- Closes the outboard side of a wheel-bearing housing on a mobile robot and keeps the bearings in.
- Housing: aluminium, with a flat round face of 72 mm diameter. The bearing's outer ring, 35 mm outside, ends flush with that face.
- Four M5 screws on a 56 mm circle, at 45 degrees to the axes, pass through the cap and the housing into a gearbox behind.
- A shaft collar of 22 mm turns in the middle and stands 6 mm out of the face.
- The wheel's hub, 32 mm in diameter, turns 6 mm in front of the face.
- Axial load from the outer ring: up to 250 N outward.
- Floor dust and some damp.
- Quantity: 240 a year.

A flat plate does the whole job, because the bearing ends flush with the housing. It is laser-cut from 3 mm mild steel, tumbled and zinc-plated against damp.

The middle hole is 29 mm. It leaves a 3 mm overlap on the outer ring all round, and 3.5 mm of air around the turning collar. With 3 mm of plate there are another 3 mm to the wheel's hub.

The outside matches the housing's 72 mm face. Four 5.5 mm holes on the 56 mm circle take the gearbox screws, so the cap needs no screws of its own. Under their heads the steel also spreads the clamping force over the softer aluminium.

The model, in CadQuery:

```python
"""Bearing cap."""

import cadquery as cq

CLEAR = {3: 3.4, 4: 4.5, 5: 5.5, 6: 6.6}
ARM_HUB_R = 36
PILOT_D = 30
GEAR_PCD = 56
CAP_T = 3

cap = (
    cq.Workplane("XY")
    .circle(ARM_HUB_R)
    .circle((PILOT_D - 1) / 2)
    .extrude(CAP_T)
    .faces(">Z")
    .workplane(origin=(0, 0, CAP_T))
    .polarArray(GEAR_PCD / 2, 45, 360, 4)
    .hole(CLEAR[5])
)

result = cap
```
